We need a stand for the oil pump on a robot carriage, 120 a year. The pump hangs by two ears on one side and has no feet.

Take the carriage's top and the upright face that the ears bear on as datums. The ears take M8 bolts 210 apart, 165 above the carriage. Filled, the pump weighs 4 kg, with its centre 96 out from the face. Its tank ends 22 above the carriage. The carriage has two M8 threads, 110 apart, 40 out from the face on the pump's side. A 4 mm oil pipe crosses the stand's plane 77 to one side of the middle, 15 above the carriage. When the carriage hits its end stops, everything on it sees about 6 g along the face.

The ears are far apart and the pipe passes low down, so the stand is wide at the top and narrow below. The head is 254 x 68 and carries both pump bolts. The waist is 146 wide, and the oil pipe passes 2 beside it.

One bend turns a 6 mm S235 plate into upright and foot. The foot points under the pump, toward the given threads. Foot and screw heads together are 14 high, which leaves 8 below the tank. The foot's screws go in before the pump is hung.

The pump's weight gives 39 N x 0.1 m = 3.9 N m at the bend, or about 4.5 MPa over 146 x 6. The 6 g shock, about 235 N, acts along the plate's wide direction, where it is far stiffer. But the pump's centre is 0.1 m out, so the shock also twists the plate with 23.5 N m. Over 146 x 6 that is about 13 MPa of shear, the largest of these stresses, where S235 yields at some 135. Laser cutting makes outline and holes in one go.

The model, in FreeCAD:

```python
"""Pump upright. Its origin is on the carriage's top, midway between the bolts and in the middle of the plate's thickness,
3 behind the face that the ears bear on; +x points to the pump."""

import math
import FreeCAD as App
import Part
from FreeCAD import Vector

BEAM_H = 150
BEAM_Z = 60
BEAM_TOP = BEAM_Z + BEAM_H
CORNER_R = 8
SEAT_T = 20
SEAT_TOP = BEAM_TOP + SEAT_T
BLOCK_H = 45
SPACER_T = 19
POCKET_H = 3
CAR_T = 24
CAR_Z = SEAT_TOP + BLOCK_H + SPACER_T - POCKET_H
DECK = CAR_Z + CAR_T
UPRIGHT_X, UPRIGHT_T, UPRIGHT_R, UPRIGHT_TOP, UPRIGHT_FOOT = 183, 6, 8, 508, 57
UPRIGHT_L, UPRIGHT_WAIST, UPRIGHT_HEAD = 254, 146, 68
PUMP_BOLT_Y = 105
PUMP_BOLT_Z = 480
UPRIGHT_BOLT = (226, 55)
M8_CLEARANCE = 9
DOWN = Vector(0, 0, -1)
RIGHT = Vector(1, 0, 0)


def pair(offset, middle=0):
    return (middle - offset, middle + offset)


def folded(height, foot, width, t, r):
    """An L of sheet, with its wall's middle on x = 0, its foot on z = 0 and the inner radius r in its bend."""
    y = -width / 2
    back, front = pair(t / 2)
    cx, cz = front + r, t + r

    def on_bend(radius):
        d = radius * math.sqrt(0.5)
        return Vector(cx - d, y, cz - d)

    top_back, top_front = Vector(back, y, height), Vector(front, y, height)
    outer_wall, outer_foot = Vector(back, y, cz), Vector(cx, y, 0)
    inner_wall, inner_foot = Vector(front, y, cz), Vector(cx, y, t)
    end_low, end_high = Vector(foot, y, 0), Vector(foot, y, t)
    profile = Part.Wire([
        Part.LineSegment(top_back, outer_wall).toShape(),
        Part.Arc(outer_wall, on_bend(r + t), outer_foot).toShape(),
        Part.LineSegment(outer_foot, end_low).toShape(),
        Part.LineSegment(end_low, end_high).toShape(),
        Part.LineSegment(end_high, inner_foot).toShape(),
        Part.Arc(inner_foot, on_bend(r), inner_wall).toShape(),
        Part.LineSegment(inner_wall, top_front).toShape(),
        Part.LineSegment(top_front, top_back).toShape(),
    ])
    return Part.Face(profile).extrude(Vector(0, width, 0))


height = UPRIGHT_TOP - DECK
upright = folded(height, UPRIGHT_FOOT, UPRIGHT_WAIST, UPRIGHT_T, UPRIGHT_R)

head = Part.makeBox(UPRIGHT_T, UPRIGHT_L, UPRIGHT_HEAD, Vector(-UPRIGHT_T / 2, -UPRIGHT_L / 2, height - UPRIGHT_HEAD))
head = head.makeFillet(CORNER_R, [e for e in head.Edges if e.BoundBox.XLength > UPRIGHT_T / 2 and e.Length < UPRIGHT_T + 0.01])
upright = upright.fuse(head).removeSplitter()

holes = [Part.makeCylinder(M8_CLEARANCE / 2, UPRIGHT_T, Vector(UPRIGHT_BOLT[0] - UPRIGHT_X, y, UPRIGHT_T), DOWN)
         for y in pair(UPRIGHT_BOLT[1])]
holes += [Part.makeCylinder(M8_CLEARANCE / 2, UPRIGHT_T, Vector(-UPRIGHT_T / 2, y, PUMP_BOLT_Z - DECK), RIGHT)
          for y in pair(PUMP_BOLT_Y)]

result = upright.cut(holes)
Part.show(result)
```
